Inside a vacuum suction cup, one loose part must throttle the air under suction and let a release pulse through freely. It floats between a flat metal seat with a 6 mm bore above and four rests 1.8 mm below that seat; four posts leave it a 9.4 mm circle, and the rests keep the middle 3 mm open. Held up by as much as 90 kPa, it may pass at most 0.1 normal litre per second, yet must empty 8 cm³ to 60 kPa within half a second. Dropped by a 1 bar pulse, it should leave at least 12 mm² open under the seat. Grains of up to 0.6 mm can arrive from below, with traces of oil, at 5 to 60 °C. Plan for 5,000 a year.

A plain disc does both jobs without a spring. Injection-moulded TPU is soft enough to lie tight on the metal seat and stands the oil.

At 9 mm it has 0.2 mm of play to each post and overlaps the seat by at least 1.2 mm all round, even when it slips towards the gap between two posts. A thickness of 1 mm leaves 0.8 mm of lift, which opens π × 6 × 0.8 = 15 mm². Bending over the 6 mm bore at 90 kPa stresses a plain disc by about 1 MPa, and perhaps twice that at the hole.

The orifice is 0.7 mm, wider than the largest grain. Its 0.385 mm² passes about 0.06 l/s, so the 8 cm³ reach 60 kPa in roughly 0.12 s.

Over half the thickness the orifice widens to 1.7 mm on the seat side, away from the dirt. A grain that enters meets a growing hole and cannot wedge. The rim's 0.5 degree draft leaves the seat side the wider face.

The model, in CadQuery:

```python
"""Valve disc, drawn upside down: the side that meets the seat lies at z = 0."""

from math import radians, tan
import cadquery as cq

DRAFT = 0.5  # of the moulded plastics
DISC_D, DISC_T = 9, 1
ORIFICE_D = 0.7  # an uncovered cup leaks about 0.06 Nl/s
ORIFICE_CONE_D, ORIFICE_CONE_H = 1.7, 0.5  # opens away from the work, so that nothing wedges in it


def lean(height):
    """How far a drafted wall of this height leans in."""
    return height * tan(radians(DRAFT))


disc = (
    cq.Workplane("XZ")
    .polyline([
        (ORIFICE_CONE_D / 2, 0), (DISC_D / 2, 0), (DISC_D / 2 - lean(DISC_T), DISC_T),
        (ORIFICE_D / 2, DISC_T), (ORIFICE_D / 2, ORIFICE_CONE_H),
    ])
    .close()
    .revolve(360, (0, 0, 0), (0, 1, 0))
)

result = disc
```
